The fixed burr of a hand coffee grinder; 20,000 a year. Datum: the underside of the top board, on the shaft's axis.

The board is 10 mm thick with a 40 mm hole. Above it, an iron bridge that holds the shaft's bearing has a register 38 mm across and 3 mm deep, whose floor is at +21 mm and must seat on this part. A strap bears flat against this part at −4 mm. Two M4 bolts at X ±26 mm pull strap and bridge together with 1,500 N each. Two countersunk 3 mm wood screws at Y ±29 mm tie the part to the board.

Inside turns a cone with 24 slanted teeth. Its radius is 16 mm at the lower end, narrows at 20° for 10 mm, then falls to 10 mm at 27 mm. At the finest setting its lower end is at −4 mm and the teeth just touch; it drops up to 3 mm from there. Whole beans enter at the top. Torque reaches 4.1 N m in a jam. Coffee is dry, and the part is brushed clean.

Teeth that cut coffee must be hard and mustn't rust, so this is stainless steel 420, investment cast with its teeth and then hardened. The seats are ground true to the teeth.

The 30 teeth stand upright. Their narrowest point is 7 mm above the outlet, and they widen both ways from there, so two die halves can draw along the axis. Below it they follow the cone's 20°. Above it, ten round flutes let whole beans in and run out before the fine teeth begin.

The body is 39 mm across, 0.5 mm clear of the board. A 37.94 mm spigot centres the bridge, and the top face, 25 mm above the outlet, carries it metal to metal.

Four ears, 14 mm wide and 4 mm thick, lie against the board, and the strap bears on two of them. Each bolt acts 6.5 mm out from the body: 1,500 × 6.5 / (14 × 4² / 6) = 260 MPa, well within the hardened steel. Countersinks take the wood screws' heads clear of the lower face.

The model, in CadQuery:

```python
"""Ring burr; z = 0 is its lower face, 4 mm below the underside of the top board."""

from math import cos, radians, sin, tan
import cadquery as cq

BOLT_PITCH = 52
BOLT_HOLE = 4.5
SCREW_PITCH = 58
OUTLET_R, TAPER, TOOTH_LAND = 16, 20, 0.15  # the land is a share of the pitch
RING_D, RING_H, RING_FINE_H, RING_TEETH, RING_ROOT = 39, 25, 7, 30, 0.35
RING_WAIST_R = OUTLET_R - RING_FINE_H * tan(radians(TAPER))
RING_ROWS = [(0, OUTLET_R, 16.4, 0), (RING_FINE_H, RING_WAIST_R, 14.7, 0), (RING_H, 14.5, 15, 0)]
FLUTES, FLUTE_R, FLUTE_AT, FLUTE_TURN, FLUTE_WAY = 10, 4, 13, 7, (-0.21, 0, -1)
FLANGE_D = 41
FLANGE_ROOT = 0.5
EAR_W = 14
EAR_T = 4
EAR_BLEND = 4
EAR_HOLE = 3.4
EAR_SINK = 8
REGISTER_D = 38
REGISTER_PLAY = 0.06
SPIGOT_H = 3.5
LEAD_IN = 0.5


def polar(radius, angle):
    return radius * cos(radians(angle)), radius * sin(radians(angle))


def toothed(rows, count, root_at):
    """A body with saw teeth; root_at is the root's place within a pitch."""
    sections = []
    for height, tip, root, turn in rows:
        tooth = [(tip, 0), (tip, TOOTH_LAND), (root, root_at)]
        points = [polar(r, turn + (n + at) * 360 / count) for n in range(count) for r, at in tooth]
        sections.append(cq.Wire.makePolygon([cq.Vector(x, y, height) for x, y in points], close=True))
    return cq.Workplane(obj=cq.Solid.makeLoft(sections, True))


def gullet(height, at, radius, way, length):
    """A round groove that slants down from a burr's top face and runs out."""
    rim = cq.Wire.makeCircle(radius, cq.Vector(at, 0, height), cq.Vector(0, 0, 1))
    groove = cq.Solid.extrudeLinear(cq.Face.makeFromWires(rim), cq.Vector(*way).normalized() * length)
    return cq.Workplane(obj=groove)


stock = 0

spigot, top, lead = (REGISTER_D - REGISTER_PLAY) / 2 + stock, RING_H + stock, LEAD_IN + 2 * stock
flange = (
    cq.Workplane("XY")
    .circle(FLANGE_D / 2)
    .extrude(EAR_T)
    .union(cq.Workplane("XY").slot2D(BOLT_PITCH + EAR_W, EAR_W).extrude(EAR_T))
    .union(cq.Workplane("XY").slot2D(SCREW_PITCH + EAR_W, EAR_W, 90).extrude(EAR_T))
    .edges("|Z")
    .filter(lambda edge: edge.Center().Length < FLANGE_D / 2 + 1)
    .fillet(EAR_BLEND)
)
ring = (
    flange.union(cq.Workplane("XY").circle(RING_D / 2).extrude(RING_H - SPIGOT_H))
    .edges(cq.selectors.NearestToPointSelector((0, 0, EAR_T)))
    .fillet(FLANGE_ROOT)
    .union(cq.Workplane("XY").circle(spigot).extrude(top))
    .faces(">Z")
    .edges()
    .chamfer(lead)
    .faces("<Z")
    .workplane(origin=(0, 0, 0))
    .pushPoints([(-BOLT_PITCH / 2, 0), (BOLT_PITCH / 2, 0)])
    .hole(BOLT_HOLE)
    .faces("<Z")
    .workplane(origin=(0, 0, 0))
    .pushPoints([(0, -SCREW_PITCH / 2), (0, SCREW_PITCH / 2)])
    .cskHole(EAR_HOLE, EAR_SINK, 90)
    .cut(toothed([*RING_ROWS[:-1], (top, *RING_ROWS[-1][1:])], RING_TEETH, RING_ROOT))
)
flute = gullet(top, FLUTE_AT, FLUTE_R, FLUTE_WAY, RING_H)
for n in range(FLUTES):
    ring = ring.cut(flute.rotate((0, 0, 0), (0, 0, 1), FLUTE_TURN + n * 360 / FLUTES))

result = ring
```
